- It carries a see-sawing boom on a stand: it turns in the stand and holds the boom's pitch hinge. Boom and yoke must lift off together without tools.
- Datum: the upper bush's top face, height 0, on the turning axis.
- Stand: two bushes of 25 mm bore, between 0 and -46 mm. Above them is a round well, 44.6 mm wide, with its rim at +10 mm. A hand screw with a 4 mm brass tip enters sideways at +4.5 mm, to lock the turning and keep the yoke in.
- Hinge axis: +37 mm, a 12 mm shoulder screw.
- Boom tongue: 28 mm thick with its friction discs, reaching 20 mm below the hinge. Its corners must land 21 mm below the hinge at 45 degrees either way.
- Beside it lies a 4 mm pressure plate with a 19.9 mm stem that slides along the hinge. The plate's lower edge is straight, 42 mm long and 20.9 mm below the hinge.
- Loads: 400 N down, 27 N m in pitch, 2.4 kN squeezing the discs.
- 100 a year, outdoors.

The lower half is round and the upper half is two cheeks, so the yoke is turned from aluminium bar and then milled.

The spigot is 24.9 mm and runs through both bushes. At 27 N m it sees 27,000 / 1,515 mm³ = 18 MPa. Its last 12 mm taper to 18 mm, which leads a heavy boom back into the stand.

A 44 mm drum fills the well. Its groove is 39 mm across and 4.4 mm wide; the brass tip runs in it, holds the yoke down and locks it when tightened.

The floor between the cheeks lies 21 mm below the hinge. It is the pitch stop, and it keeps the pressure plate from turning.

One cheek is 12 mm thick and takes the squeeze straight between screw head and disc. The other is spared the squeeze and guides the plate's stem in a 20 mm bore. Through the stem it carries half of the 400 N, and 13,500 / 21 = 640 N when the floor keeps the plate from turning under half of the 27 N m. Even added up, 840 N on 20 x 7.8 mm is 5.4 MPa, so 7.8 mm is enough, and the plate fits within the same 52 mm width.

The model, in OpenSCAD:

```openscad
// Yoke. The pan spigot, its drum and the two cheeks of the pitch hinge; the floor between them is the pitch stop.
//
// It stays on the boom. The pan knob's tip runs in the drum's groove; with the knob three turns out, the spigot lifts out of the stand

$fn = 96;

SLIP = 0.2;
PLAY = 0.1;
LEAD_IN = 0.5;
HINGE_Z = 835;
STAR_T = 26;
STAR_Z = HINGE_Z - STAR_T / 2;
CLAMP_L = 18;
CROSS_SLIT = 2;
CLAMP_TOP = STAR_Z + STAR_T + 1 + CLAMP_L + 2 * CROSS_SLIT;
PIVOT_Z = 913;
PIVOT_D = 12;
PAN_D = 25;
PAN_FLANGE_D = 44;
PAN_FLANGE = 2;
HEAD_D = 62;
SOCKET_FLOOR = 3;
SOCKET_L = 42;
DRUM_L = 10.5;
KNOB_Z = 9.5;
DRUM_GROOVE = [39, 4.4];  // diameter, width
SPIGOT_TIP = [18, 12];  // diameter, length
YOKE_Z = CLAMP_TOP + SOCKET_FLOOR + PAN_FLANGE;
SPIGOT_L = SOCKET_L + 2 * PAN_FLANGE + SPIGOT_TIP[1];
TONGUE = 24;
CHEEKS = 52;
CHEEK_R = 21;
FRICTION_DISC = [22.4, 40, 2];  // bore, diameter, thickness
FRICTION_PLATE = 4;
FRICTION_STEM = 20;
PAD_FACE = TONGUE / 2 + FRICTION_DISC[2];

pivot = PIVOT_Z - YOKE_Z;
floor_z = pivot - CHEEK_R;
eps = 0.01;

// Bore along +y from the outside of the -y cheek, with a lead-in at the mouth.
module seat(d, depth) {
    translate([0, -CHEEKS / 2, pivot]) rotate([-90, 0, 0]) {
        translate([0, 0, -eps]) cylinder(d = d, h = depth + eps);
        translate([0, 0, -eps])
            cylinder(r1 = d / 2 + LEAD_IN + eps, r2 = d / 2 - eps, h = LEAD_IN + 2 * eps);
    }
}

// The turned piece, from the spigot's tip up to top.
module yoke_blank(top) {
    knob = CLAMP_TOP + KNOB_Z - YOKE_Z;
    low = knob - DRUM_GROOVE[1] / 2;
    high = knob + DRUM_GROOVE[1] / 2;
    spigot_r = (PAN_D - PLAY) / 2;
    flange_r = PAN_FLANGE_D / 2;
    groove_r = DRUM_GROOVE[0] / 2;
    head_r = HEAD_D / 2;

    rotate_extrude() polygon([
        [0, -SPIGOT_L],
        [SPIGOT_TIP[0] / 2, -SPIGOT_L],
        [spigot_r, SPIGOT_TIP[1] - SPIGOT_L],
        [spigot_r, 0],
        [flange_r - LEAD_IN, 0],
        [flange_r, LEAD_IN],
        [flange_r, low],
        [groove_r, low],
        [groove_r, high],
        [flange_r, high],
        [flange_r, DRUM_L],
        [head_r - LEAD_IN, DRUM_L],
        [head_r, DRUM_L + LEAD_IN],
        [head_r, top],
        [0, top]
    ]);
}

// The cheek on the -y side, from its inner face outwards; its foot runs 1 into the floor.
module cheek(inner) {
    translate([0, -inner, 0]) rotate([90, 0, 0])
        linear_extrude(CHEEKS / 2 - inner)
            hull() {
                translate([0, pivot]) circle(CHEEK_R);
                translate([-CHEEK_R, floor_z - 1]) square([2 * CHEEK_R, 1]);
            }
}

difference() {
    intersection() {
        yoke_blank(pivot + CHEEK_R + 1);
        union() {
            // everything up to the floor
            translate([-HEAD_D / 2 - 1, -HEAD_D / 2 - 1, -SPIGOT_L - 1])
                cube([HEAD_D + 2, HEAD_D + 2, SPIGOT_L + 1 + floor_z]);
            cheek(PAD_FACE);
            rotate([0, 0, 180]) cheek(PAD_FACE + FRICTION_PLATE + SLIP);
        }
    }
    seat(PIVOT_D, CHEEKS / 2);
    rotate([0, 0, 180]) seat(FRICTION_STEM, CHEEKS / 2);
}
```
